- Shuts a window in the top of a robot's forearm tube, and carries the circuit board behind it. The board should come out together with the part.
- Datum: the window's centre on the tube's outer face.
- Window: 104 mm along the tube, 52 mm across. The tube is 70 mm wide, with a 3 mm wall of aluminium.
- A sponge gasket, 1 mm thick when squeezed, lies between tube and part.
- Board: 100 x 50 x 1.6 mm, on a 3 mm insulating frame under the part. Its M2.5 x 8 screws come from below at ±46 along and ±21 across.
- Rain and hosing outside; inside must stay dry.
- Build rate: 6 a year.

To lift out with its board, the cover must hold the board from its own underside. The M2.5 screws pass 4.6 mm of frame and board and have 3.4 mm left, so a 4 mm plate uses all of that thread and no tip stands out on top.

The plate is 128 x 62 mm. It overlaps the window by 5 mm along the sides and 12 mm at the ends. The wide ends are there for the four M3 x 8 screws, at 58 mm from the middle. They pass the cover and the squeezed gasket, and use the full 3 mm of the tube's wall as their thread.

Nothing needs bending or milling, so it is laser-cut from 6061 plate, then drilled and tapped in a jig. The tapped holes go through to the weather, so the screws go in with thread locker, which seals them.

The part in build123d (millimetres):

```python
"""Board cover. The circuit board, which drives the wrist, hangs from it, and lifts out with it.
Drawn from the elbow's axis, with y along the tube and z up: the window's centre on the tube's outer face is at (5, 222, 177)"""

from dataclasses import dataclass, replace
from build123d import *

AHEAD = Vector(0, 1, 0)
UP = Vector(0, 0, 1)
DOWN = Vector(0, 0, -1)
CUT = Mode.SUBTRACT
BOTH = (-1, 1)
PITCH = {2.5: 0.45, 3: 0.5, 4: 0.7, 5: 0.8, 6: 1, 8: 1.25, 10: 1.5, 12: 1.75}
CLEARANCE = {2.5: 2.9, 3: 3.4, 4: 4.5, 5: 5.5, 6: 6.6, 8: 9, 10: 11}
CAP, BUTTON, SUNK, HEX, SPOKE = "ISO4762", "ISO7380", "ISO10642", "ISO4017", "spoke"


def facing(point, way, x_dir=None):
    """The place at that point whose z axis points that way."""
    return Location(Plane(origin=point, z_dir=way, x_dir=x_dir))


def spot(frame, point):
    return (frame * Pos(point)).position


def aim(frame, way):
    return spot(frame, way) - frame.position


@dataclass(frozen=True)
class Screws:
    """Like screws: where their heads bear, and the way that their shanks point."""

    kind: str
    size: float
    length: float
    seats: list
    way: Vector

    def at(self, frame):
        return replace(self, seats=[spot(frame, seat) for seat in self.seats], way=aim(frame, self.way))

    @property
    def name(self):
        return {CAP: "Cap screw", BUTTON: "Button screw", SUNK: "Countersunk screw", HEX: "Hexagon bolt", SPOKE: "Spoke"}[self.kind] + f" M{self.size}x{self.length}"


GASKET_GAP = 1
FOREARM_OFFSET = 142
TUBE = 70
TUBE_X = (-30, 40)
TUBE_MID, TUBE_Z = sum(TUBE_X) / 2, (FOREARM_OFFSET - TUBE / 2, FOREARM_OFFSET + TUBE / 2)
BOARD_COVER_Y, BOARD_COVER_T = (158, 286), 4
BOARD_T = 1.6
SPACER_T = 3
WRIST_DRIVER = (100, 50)
ENCODER = (30, 22)
FOREARM_DRIVER = facing((TUBE_MID, sum(BOARD_COVER_Y) / 2, TUBE_Z[1] + GASKET_GAP), DOWN, AHEAD)


def board_screws(size, lift=0):
    corners = [(size[0] / 2 - 4, y * (size[1] / 2 - 4)) for y in BOTH] + [(4 - size[0] / 2, y * (size[1] / 2 - 4)) for y in BOTH if size != ENCODER]
    return Screws(CAP, 2.5, 8 + lift, [(x, y, SPACER_T + BOARD_T) for x, y in corners], DOWN)


BOARD_COVER_SCREWS = Screws(BUTTON, 3, 8, [(x * 58, y * 20, -BOARD_COVER_T) for x in BOTH for y in BOTH], UP).at(FOREARM_DRIVER)


def figure(corners):
    """A flat outline through (u, v) or (u, v, corner radius)."""
    with BuildSketch(mode=Mode.PRIVATE) as sketch:
        Polygon(*[corner[:2] for corner in corners], align=None)
        for u, v, radius in [corner for corner in corners if len(corner) > 2 and corner[2]]:
            fillet(sketch.vertices().sort_by_distance((u, v, 0))[0], radius)
    return sketch.face()


def oblong(u, v, radius=0):
    """The corners of a rectangle that spans u and v; a single number spans from minus to plus."""
    (u0, u1), (v0, v1) = [span if isinstance(span, tuple) else (-span, span) for span in (u, v)]
    return [(u0, v0, radius), (u1, v0, radius), (u1, v1, radius), (u0, v1, radius)]


def slab(outline, axis, span, mode=Mode.ADD):
    """Extrudes an outline over a span of an axis; it is drawn in (y, z), (x, z) or (x, y)."""
    low, high = sorted(span) if isinstance(span, tuple) else (-span, span)
    plane = {"x": Plane.YZ.offset(low), "y": Plane.XZ.offset(-high), "z": Plane.XY.offset(low)}[axis]
    extrude(plane * (figure(outline) if isinstance(outline, list) else outline), high - low, dir=plane.z_dir, mode=mode)


def rods(d, starts, way, length, mode=Mode.ADD):
    add([Solid.make_cylinder(d / 2, length, Plane(origin=start, z_dir=way)) for start in starts], mode=mode)


def holes(d, starts, way, depth):
    rods(d, starts, way, depth, CUT)


def cones(d, starts, way, mode=CUT):
    """Countersinks of 90 degrees."""
    add([Solid.make_cone(d / 2, 0.5, d / 2 - 0.5, Plane(origin=start, z_dir=way)) for start in starts], mode=mode)


def clear(*sets, counterbore=0):
    """Clearance holes, countersunk or counterbored for the heads."""
    for screws in sets:
        holes(CLEARANCE[screws.size], screws.seats, screws.way, screws.length)
        if screws.kind == SUNK:
            cones(2.25 * screws.size, screws.seats, screws.way)
        if counterbore:
            holes(1.5 * screws.size + 2, screws.seats, -screws.way, counterbore)


def tap(*sets, through=0):
    """Tapped holes: blind, with room under the tip and the core hole drilled on, or through so much further."""
    for screws in sets:
        pitch = PITCH[screws.size]
        holes(screws.size, screws.seats, screws.way, screws.length + (through or 2 * pitch))
        if not through:
            holes(screws.size - pitch, screws.seats, screws.way, screws.length + 4 * pitch)


BOARD_COVER_OUTLINE = oblong((TUBE_MID - 31, TUBE_MID + 31), BOARD_COVER_Y, 5)

with BuildPart() as cover:
    slab(BOARD_COVER_OUTLINE, "z", (FOREARM_DRIVER.position.Z, FOREARM_DRIVER.position.Z + BOARD_COVER_T))
    clear(BOARD_COVER_SCREWS)
    tap(board_screws(WRIST_DRIVER).at(FOREARM_DRIVER), through=5)

result = cover.part
```
